We need the cap that a finger presses to switch a small drone on and off. It rides on the round plunger of a board-mounted switch; take the plunger's top as zero, up positive. The plunger is 3.2 mm across there and widens downward by 1 degree a side. The switch body starts at -7.5 mm.

The roof over it has an opening of 8.5 x 6.5 mm with 1.4 mm corners. Its underside is at 1.5 mm and its outer face, the floor of a finger well, at 2.9 mm. The surrounding roof is at 5.3 mm; stay below that so the button isn't pressed in a bag.

Travel is 0.25 mm at 1.6 N. The cap must stay on its plunger before the roof is fitted, and must not fall out through the opening afterwards. 60,000 a year.

The cap has to hold itself on the plunger, so I give it a sleeve that presses on over 2.5 mm. Its inside follows the plunger's 1 degree taper and leaves it 0.3 mm of room across. Four pointed 90 degree ribs, a quarter turn apart, do the gripping: their tips stand 0.03 mm inside the plunger's surface. About 1.2 mm of wall surrounds the room, and a slope on the ribs' first 0.25 mm starts the cap straight.

A plain round bore, 0.06 mm smaller than the plunger, is too tight for the switch. 0.06 mm on a 3.2 mm nylon plunger presses an ABS sleeve on with about 15 MPa. Over 2.2 mm of length, 22 mm², that is 330 N, so at a friction of 0.25 the cap takes about 80 N to push home. All of it goes through the switch, and such switches commonly bear only about 30 N. Stopped short, the cap stands up to 1.7 mm too high. The ribs' tips crush by 0.03 mm instead, and are then 0.06 mm wide: over 2.25 mm the four make 0.54 mm², which at about 100 MPa is 54 N, so the cap goes on with about 14 N.

The visible part is 8 x 6 mm at the flange and narrows upward, which leaves at least 0.25 mm a side in the opening. It ends at 3.8 mm: 0.9 mm above the well's floor, so a finger finds it, and 0.65 mm when pressed. Unpressed, it stays 1.5 mm below the roof.

A flange of 10.4 x 8.4 mm under the roof keeps the cap in. Its top is at 1.2 mm, so with the cap fully home 0.3 mm of play remains and the roof doesn't hold the switch down.

It is injection moulded in ABS, which is cheap and stiff enough for 1.6 N. The mould parts under the flange, and sleeve and cap draw in opposite directions.

A solid cap would be 3.8 mm of ABS above the plunger beside a 1.2 mm flange, and the finger's face would sink. A core that has to pass a round sleeve still leaves about 3 mm at the cap's ends. So the sleeve is oblong like the cap, and one core, 5.6 x 3.6 mm at the foot, goes up to 2.6 mm. It leaves 1.2 mm under the face and about as much all round. The plunger bears on a web along the middle of this room. The web is 0.6 mm thick at the foot and 0.7 mm under the face, less than 60% of the wall there, so that it doesn't sink the face in its turn. The sides of cap and flange narrow upward by 1 degree and those of the sleeve downward, so that they don't drag in the mould.

CAD program (build123d, mm):

```python
"""Power button. The origin lies on the switch's plunger."""

import math
from build123d import *

WALL = 1.2
DRAFT = 1.0
RIB_DRAFT = 0.6
LEAD_IN = 0.3
TOP_Z = 60.3
DECK_WALL = 1.4
FLIGHT_BOARD = (32, 86, 1.0)
FLIGHT_Z = 43.0
FLIGHT_TOP = FLIGHT_Z + FLIGHT_BOARD[2]
SWITCH_H, BUTTON_TRAVEL, BUTTON_PLAY = 11.0, 0.25, 0.3  # 6 x 6 tactile switch
WELL_DEPTH = 2.4
BUTTON, PLUNGER_D, BUTTON_GRIP = (8, 6), 3.5, 2.5  # the cap's sleeve is pressed so far onto the plunger
BUTTON_FLANGE = TOP_Z - WELL_DEPTH - DECK_WALL - BUTTON_PLAY - FLIGHT_TOP - SWITCH_H  # its top, above the plunger
BUTTON_TOP = BUTTON_FLANGE + BUTTON_PLAY + DECK_WALL + 0.9
BUTTON_WEB, BUTTON_BITE = 0.6, 0.03  # thickness of the web that the plunger bears on, and how far each rib's tip is crushed


def tan(degrees):
    return math.tan(math.radians(degrees))


def shape(points, r=0.0, inset=0.0):
    """A flat outline through (x, y) or (x, y, corner radius), drawn in by inset."""
    corners = [Vector(p[0], p[1]) for p in points]
    radii = [p[2] if len(p) > 2 else r for p in points]
    if sum(a.cross(b).Z for a, b in zip(corners, corners[1:] + corners[:1])) < 0:
        corners, radii = corners[::-1], radii[::-1]
    edges, ends = [], []
    for before, corner, after, radius in zip(corners[-1:] + corners, corners, corners[1:] + corners[:1], radii):
        u, v = (corner - before).normalized(), (after - corner).normalized()
        turn = math.atan2(u.cross(v).Z, u.dot(v))
        inward = Vector(-u.Y - v.Y, u.X + v.X).normalized()
        corner += inward * (inset / math.cos(turn / 2))
        radius = max(radius - inset * math.copysign(1, turn), 0.3) if radius and abs(turn) > 1e-6 else 0
        reach = radius * abs(math.tan(turn / 2))
        ends.append((corner - u * reach, corner + v * reach))
        edges.append([Edge.make_tangent_arc(ends[-1][0], u, ends[-1][1])] if radius else [])
    return Face(Wire([e for arc, a, b in zip(edges, ends, ends[1:] + ends[:1]) for e in (*arc, Edge.make_line(a[1], b[0]))]))


def oblong(w, h, r=0.0, at=(0, 0), inset=0.0):
    x, y = at
    return shape([(x - w / 2, y - h / 2), (x + w / 2, y - h / 2), (x + w / 2, y + h / 2), (x - w / 2, y + h / 2)], r, inset)


def prism(face, z0, z1, draft=0.0, on=Plane.XY):
    """The outline at z0, extruded to z1 and narrowing by the draft."""
    solid = Solid.extrude(face.moved(Pos(0, 0, z0)), (0, 0, z1 - z0))
    if draft:
        solid = solid.draft([f for f in solid.faces() if abs(f.normal_at().Z) < 0.5], Plane((0, 0, z0), z_dir=(0, 0, z1 - z0)), draft)
    return solid.moved(on.location)


def peg(d, at, z0, z1, draft=0.0, on=Plane.XY):
    """A round boss or hole, d across at z0, that narrows toward z1."""
    plane, h = Plane((*at, z0), z_dir=(0, 0, z1 - z0)), abs(z1 - z0)
    solid = Solid.make_cone(d / 2, d / 2 - h * tan(draft), h, plane) if draft else Solid.make_cylinder(d / 2, h, plane)
    return solid.moved(on.location)


def plunger_stem(grow=0.0):
    return peg(PLUNGER_D + grow, (0, 0), 2 + BUTTON_TRAVEL, SWITCH_H, DRAFT)


def crush_ribs():
    """Four pointed ribs that lean with the plunger's wall; their tips reach into it and are crushed."""
    rib = prism(shape([(0, 0), (0.25, -0.25), (0.25, 0.25)]), -1, SWITCH_H + 1)
    place = Pos(PLUNGER_D / 2 - BUTTON_BITE, 0, 2 + BUTTON_TRAVEL - SWITCH_H) * Rot(0, -DRAFT, 0)
    return [rib.moved(Rot(0, 0, turn) * place) for turn in (0, 90, 180, 270)]


with BuildPart() as core:  # the room in sleeve and cap, which draws downward
    add(prism(oblong(*BUTTON, 1.2, inset=WALL), -BUTTON_GRIP, BUTTON_TOP - WALL, DRAFT))
    add(prism(oblong(BUTTON[0], BUTTON_WEB), -BUTTON_GRIP, BUTTON_TOP - WALL, -RIB_DRAFT), mode=Mode.SUBTRACT)  # the web
    add(plunger_stem(0.3).moved(Pos(0, 0, -SWITCH_H)))
    add(crush_ribs(), mode=Mode.SUBTRACT)
    add(peg(PLUNGER_D, (0, 0), -BUTTON_GRIP, LEAD_IN - BUTTON_GRIP, 30))  # lead-in on the ribs

with BuildPart() as button:
    add(prism(oblong(BUTTON[0] + 2.4, BUTTON[1] + 2.4, 1.6), BUTTON_FLANGE - WALL, BUTTON_FLANGE, DRAFT))
    add([prism(oblong(*BUTTON, 1.2), BUTTON_FLANGE, BUTTON_TOP, DRAFT), prism(oblong(*BUTTON, 1.2), BUTTON_FLANGE - WALL, -BUTTON_GRIP, DRAFT)])
    fillet(button.edges().group_by(Axis.Z)[-1], 0.4)
    add(core.part, mode=Mode.SUBTRACT)

result = button.part
```
